On the left of a drone's hand-tilted camera, this part forms the pivot and hides the lead. Zero is where the pivot axis meets the outer face of the supporting cheek (x aft, y up, z outward): the cheek is 1.2 mm thick, a disc of 9.3 mm radius with a stay running 20.9 mm aft, and has a 7.8 mm bore at zero and a post 3.2 mm across and 1.8 mm high at (−4.7, −4.5), piloted for a 1.4 mm screw. The camera housing's end wall, 1.1 mm thick with a 5.2 mm bore, starts at z = −2.1; an O-ring of 4.8 mm bore and 1.2 mm cord must be squeezed to 0.9 mm against it to hold about 10 mN·m, and a 1 mm lead leaves along the axis and enters the body near x = 20.7, y = −5. Yearly need: 100,000, for dry use.

Pivot, ring seat and lead cover can be one ABS moulding, made in a two-plate mould because every feature points along the pivot axis.

A pin of about 4.9 mm passes through the cheek and ends at z = −3.7, 0.5 mm beyond the camera's end wall. It is hollow, and a slit at least 1.5 mm wide on its aft side lets the lead be laid in sideways. A 1.8 mm notch in the stay's rear edge lets it out.

Three ribs round the pin centre it in the 7.8 mm bore. They end level with the cheek's inner face, which leaves the ring its 0.9 mm.

The outside follows the cheek's disc and stay, with walls of about 1.05 mm. One screw holds it, through a 1.1 mm floor in a sunk cup that lands on the cheek's post.

CAD program (build123d, mm):

```python
"""Left yoke cover."""

import math
from build123d import *

WALL = 1.1
DRAFT, BOSS_DRAFT = 1.0, 0.6
CLEAR_D = 1.6
HEAD_BORE_D = 3.2
CUP_D = 5.2
CHEEK_X, COVER_X, PIN_D, PIN_IN_X = 12.3, 13.5, 5.0, 9.8
CHEEK_BORE = 7.8
DISC_R, DISC_RIM, DISC_TOP_R, DISC_TOP, STAY_TOP = 9.3, 1.9, 5.9, 5.1, 2.8
STAY_PLAN = [(0, 8.2), (16.8, 6.7), (18.8, 0.5), (20.9, -7.2), (0, -8.9)]  # behind and above the pivot
COVER_SCREW, COVER_SEAT = (-4.7, -4.5), 2.9


def tan(degrees):
    return math.tan(math.radians(degrees))


def polar(radius, degrees, centre=(0, 0)):
    return centre[0] + radius * math.cos(math.radians(degrees)), centre[1] + radius * math.sin(math.radians(degrees))


def box_plan(x0, x1, y0, y1):
    return [(x0, y0), (x1, y0), (x1, y1), (x0, y1)]


def outline(points, r=0.0, inset=0.0, z=0.0):
    """A level sketch through corners (x, y) or (x, y, radius), drawn in by inset."""
    if sum(a[0] * b[1] - a[1] * b[0] for a, b in zip(points, [*points[1:], points[0]])) < 0:
        points = points[::-1]
    corners = []
    for k, p in enumerate(points):
        before, here, after = (Vector(q[0], q[1], z) for q in (points[k - 1], p, points[(k + 1) % len(points)]))
        u, v = (here - before).normalized(), (after - here).normalized()
        turn = math.atan2(u.cross(v).Z, u.dot(v))
        inward = Vector(-u.Y - v.Y, u.X + v.X).normalized()
        here += inward * (inset / math.cos(turn / 2))
        radius = p[2] if len(p) > 2 else r
        if radius:
            radius = max(radius - math.copysign(1, turn) * inset, 0.2)
            reach, rise = radius * math.tan(abs(turn) / 2), radius * (1 / math.cos(turn / 2) - 1)
            corners.append((here - u * reach, here + inward * math.copysign(rise, turn), here + v * reach))
        else:
            corners.append((here,))
    edges = []
    for corner, following in zip(corners, [*corners[1:], corners[0]]):
        edges += [Edge.make_three_point_arc(*corner)] if len(corner) > 1 else []
        edges.append(Edge.make_line(corner[-1], following[0]))
    return Face(Wire(edges))


def lofted(sketches, ruled=True):
    return Solid.make_loft([s.outer_wire() for s in sketches], ruled)


def drafted(points, z0, z1, r=0.0, inset=0.0, draft=DRAFT):
    """The outline at z0, drawn to z1 and narrowing on the way."""
    return lofted([outline(points, r, inset, z0), outline(points, r, inset + abs(z1 - z0) * tan(draft), z1)])


def peg(at, d, z0, z1, draft=DRAFT):
    """A round boss or core pin, d across at z0 and narrowing toward z1."""
    plane, high = Plane((*at, z0), x_dir=(1, 0, 0), z_dir=(0, 0, 1 if z1 > z0 else -1)), abs(z1 - z0)
    return Solid.make_cone(d / 2, d / 2 - high * tan(draft), high, plane) if draft else Solid.make_cylinder(d / 2, high, plane)


def brick(x0, x1, y0, y1, z0, z1):
    return Solid.make_box(abs(x1 - x0), abs(y1 - y0), abs(z1 - z0), Plane((min(x0, x1), min(y0, y1), min(z0, z1))))


def turned(profile, at=(0, 0)):
    """A solid of revolution about an upright axis, from (radius, z) corners."""
    return Solid.revolve(Face(Wire.make_polygon([(r, 0, z) for r, z in profile])), 360, Axis.Z).moved(Pos(*at))


def boss(at, d, tip, root):
    """A boss or counterbore that is d across at its tip and widens toward its root."""
    return peg(at, d, tip, root, -BOSS_DRAFT)


def head_bore(at, mouth, seat):
    """The counterbore and the clearance hole for a screw whose head bears at seat."""
    return boss(at, HEAD_BORE_D, seat, mouth) + peg(at, CLEAR_D, seat, seat + math.copysign(WALL + 0.05, seat - mouth), 0)


def rib(a, b, z0, z1, thick=WALL):
    """A wall from a to b, that thick at its free edge z1."""
    along = (Vector(*b) - Vector(*a)).normalized()
    side = Vector(-along.Y, along.X) * (thick / 2)
    return drafted([tuple(p)[:2] for p in (Vector(*a) - side, Vector(*b) - side, Vector(*b) + side, Vector(*a) + side)], z1, z0, draft=-BOSS_DRAFT)


def clipped(features, skin):
    """Bosses and ribs, ended inside the wall that they stand on."""
    return [solid for feature in features for solid in (feature & skin).solids()]


def cover_skin(inset=0.0):
    disc = turned([(0, -inset), (DISC_R - inset, -inset), (DISC_R - inset - 0.1, DISC_RIM - inset * 0.4), (DISC_TOP_R - inset * 0.4, DISC_TOP - inset), (0, DISC_TOP - inset)])
    stay = lofted([outline(STAY_PLAN, 1.0, inset + drawn, z) for z, drawn in ((-inset, 0), (STAY_TOP - 0.8 - inset * 0.5, 0.1), (STAY_TOP - inset, 0.8 - inset * 0.5))])
    return disc + stay


def cover_bore():
    return head_bore(COVER_SCREW, DISC_TOP + 0.5, COVER_SEAT)


def lead_notch():
    return brick(17, 23, -6.0, -4.2, -1, STAY_TOP - WALL)


tip = PIN_IN_X - COVER_X
with BuildPart() as cover:
    add(cover_skin())
    add(cover_skin(WALL * 0.95), mode=Mode.SUBTRACT)
    add(clipped([boss(COVER_SCREW, CUP_D, COVER_SEAT - WALL, DISC_TOP)], cover_skin(WALL / 2)))
    # the hollow pivot pin, slit for the camera's lead, and the lead's way out into the body
    add(turned([(1.5, tip), (PIN_D / 2 - 0.4, tip), (PIN_D / 2 - 0.05, tip + 0.4), (PIN_D / 2 + 0.04, DISC_TOP - 0.5), (1.4, DISC_TOP - 0.5)]))
    # three ribs centre the pin in the cheek, and press the friction ring on to the camera
    add([rib(polar(2, a), polar(CHEEK_BORE / 2 - 0.2, a), DISC_TOP - 0.5, CHEEK_X - COVER_X, 1.8) for a in (60, 180, 300)])
    add([drafted(box_plan(0, 3.5, -0.75, 0.75), DISC_TOP - WALL - 0.1, tip - 1, draft=-BOSS_DRAFT), lead_notch(), cover_bore()], mode=Mode.SUBTRACT)

result = cover.part
```
